Two clear light pipes lie in a shallow channel on the inner face of a drive tray's steel side rail. Drives slide past them at every change, so the channel needs closing. In mm: x outward from the tray's middle, y rearward from its face, z from mid-height.

The channel's floor is at x 52.4. Above it a 45-degree step leads to a raised land at x 51.0, which begins at z 1.6. The pipes fill x 51.1 to 52.3 and z -6.6 to -1.4. The rail's lower edge rises from z -10.5 at y 22.5 to -8.5 at y 153. A screw hole, 4.9 wide, sits in the land at y 43.4, z 6.35. The pipes' fixings at y 26 and 170.5 may stay uncovered.

The drive has only 0.4 of side play in the tray, and most of it must remain. The part sees light rubbing and air of 5 to 60 °C. Quantity: 200,000 a year.

Whatever covers the land comes out of the drive's 0.4 mm play. Stainless spring foil (301) of 0.05 mm on 0.05 mm of adhesive leaves 0.30 mm, and resists a sliding drive better than a plastic film as thin.

The foil is 105 mm long, from y 30 to 135. It stops short of the front fixing, and at its rear end the rising edge of the rail still lies just below it. Its section has two bends of about 70 degrees: a strip 1.3 mm wide lies on the channel's floor, a short slope climbs below the pipes to x 51.0, and a flat web passes over them onto the land, up to z 3. The screw hole's edge begins at z 3.9, so it stays free.

Adhesive holds both edges, 1.3 mm wide below and 1.4 mm above. The program leaves it out and draws the foil straight on the steel. The pipes stay loose under the foil and can grow with heat. A progressive die cuts and bends it.

The part in CadQuery (millimetres):

```python
"""Pipe cover. Foil with adhesive on its two edges, which shuts the light pipes in the rail's channel and keeps the drive off them"""

import math

import cadquery as cq

T = 0.91
RAIL_X = 51
STEP = 1.4
SIDE_X = RAIL_X + STEP + T
FILM, COVER_Y0, COVER_Y1 = 0.05, 30, 135
COVER = [(SIDE_X - T, -8.7), (SIDE_X - T, -7.2), (RAIL_X, -6.7), (RAIL_X, 3)]  # its section as (x, z)
BEND_R = 0.3

(x0, z0), (x1, z1), (x2, z2), (x3, z3) = COVER
bend = math.atan2(x1 - x2, z2 - z1)  # the slope's angle from the vertical
s, c = math.sin(bend), math.cos(bend)
t = BEND_R * math.tan(bend / 2)  # from a corner to the ends of its arc

# The film's section lies to the left of the line through the points
cover = (
    cq.Workplane("XZ", origin=(0, COVER_Y0, 0))
    .moveTo(x0, z0)
    .lineTo(x1, z1 - t)
    .tangentArcPoint((x1 - t * s, z1 + t * c), relative=False)
    .lineTo(x2 + t * s, z2 - t * c)
    .tangentArcPoint((x2, z2 + t), relative=False)
    .lineTo(x3, z3)
    .lineTo(x3 - FILM, z3)
    .lineTo(x2 - FILM, z2 + t)
    .tangentArcPoint((x2 + t * s - FILM * c, z2 - t * c - FILM * s), relative=False)
    .lineTo(x1 - t * s - FILM * c, z1 + t * c - FILM * s)
    .tangentArcPoint((x1 - FILM, z1 - t), relative=False)
    .lineTo(x0 - FILM, z0)
    .close()
    .extrude(COVER_Y0 - COVER_Y1)
)

result = cover
```
